Between the two side plates of a finger linkage's last link, 6 mm apart, sits the piece from which the finger's rail hangs. Take the link's lower pivot as datum, X toward the fingertip and Y up: the plates bring 2 mm dowels at (8, 8) and (8, -3.5) and M2 screws at (8, 12) and (8, -7.5), and a bar's eye of 3.5 mm radius turns round the datum. The rail, 8 mm wide, lies just under Y -10.5 and swings sideways on the 3 mm shoulder of an M2 screw at X 0; a 2.7 mm hole in it at X 4.2 is there to limit the swing to about 5° each way. The finger loads the rail with 4 N, 37.5 mm ahead, or with 48 N at 17.5 mm if the motor stalls; the yearly need is 40.

The rail's screw sits right under the pivot, where the bar's eye also turns. The block therefore hooks round the eye with a 4.5 mm radius, 1 mm clear, and ends in a 6 mm high heel below it.

A downward pull levers the rail about the heel's rear edge, 3 mm behind the screw: 4 × 40.5 / 3 = 54 N, and about 330 N at stall. That calls for a metal thread, so the block is milled from 6061-T6 and anodised. A 0.4 mm deep seat takes the end of the screw's shoulder.

A hole 4 mm deep at X 4.2 holds a pressed 2 mm pin. In the rail's 2.7 mm hole it allows 4.8° each way. The heel is rounded about the screw, and a 3.5 mm hole between the dowels saves weight. The dowel seats are reamed with both plates screwed on.

CAD program (build123d, mm):

```python
"""Output block."""

from build123d import *

PIN_SEAT = 1.98
M2 = 2
M2_CLEAR = 2.2
GAP = 6
OUTPUT_X, OUTPUT_R = 8, 3  # the row of screws and dowels in the side plates
OUTPUT_SCREWS = [(OUTPUT_X, 12), (OUTPUT_X, -7.5)]
OUTPUT_DOWELS = [(OUTPUT_X, 8), (OUTPUT_X, -3.5)]  # reamed through both side plates and the block, screwed together; the three stay a set
BLOCK_TOP, BLOCK_FOOT = OUTPUT_SCREWS[0][1] + OUTPUT_R, OUTPUT_SCREWS[1][1] - OUTPUT_R
BLOCK_BACK = 4.5
BLOCK_HOLLOW, BLOCK_HOLLOW_D = (7.7, 2.2), 3.5  # between the dowels
RAIL_PIVOT = 3
SHOULDER_SEAT = 0.4
SPREAD_PIN_X = 4.2
SPREAD_SEAT = 4
TOP = (Align.CENTER, Align.CENTER, Align.MAX)


def output_block_side():
    front, heel = OUTPUT_X + OUTPUT_R, GAP / 2
    with BuildSketch() as side:
        with BuildLine():
            Polyline((0, -BLOCK_BACK), (-heel, -BLOCK_BACK), (-heel, BLOCK_FOOT), (OUTPUT_X, BLOCK_FOOT))
            RadiusArc((OUTPUT_X, BLOCK_FOOT), (front, BLOCK_FOOT + OUTPUT_R), -OUTPUT_R)
            Line((front, BLOCK_FOOT + OUTPUT_R), (front, BLOCK_TOP - OUTPUT_R))
            RadiusArc((front, BLOCK_TOP - OUTPUT_R), (OUTPUT_X, BLOCK_TOP), -OUTPUT_R)
            Polyline((OUTPUT_X, BLOCK_TOP), (BLOCK_BACK, BLOCK_TOP), (BLOCK_BACK, 0))
            RadiusArc((BLOCK_BACK, 0), (0, -BLOCK_BACK), BLOCK_BACK)
        make_face()
    return side.face()


heel = GAP / 2
with BuildPart() as block:
    extrude(output_block_side(), amount=GAP / 2, both=True)
    with BuildSketch(Plane.XZ):  # the heel is round about the rail's pivot
        Rectangle(heel, GAP, align=(Align.MAX, Align.CENTER))
        Circle(heel, mode=Mode.SUBTRACT)
        Circle(M2 / 2)
    extrude(amount=-BLOCK_FOOT, mode=Mode.SUBTRACT)
    with Locations(Plane.XZ.offset(-BLOCK_FOOT)), Locations((SPREAD_PIN_X, 0)):
        Cylinder(PIN_SEAT / 2, SPREAD_SEAT, align=TOP, mode=Mode.SUBTRACT)
    with Locations(Plane.XZ.offset(-BLOCK_FOOT)):
        Cylinder(RAIL_PIVOT / 2, SHOULDER_SEAT, align=TOP, mode=Mode.SUBTRACT)
    with Locations(*OUTPUT_DOWELS):
        Hole(PIN_SEAT / 2)
    with Locations(*OUTPUT_SCREWS):
        Hole(M2_CLEAR / 2)
    with Locations(BLOCK_HOLLOW):
        Hole(BLOCK_HOLLOW_D / 2)

result = block.part
```
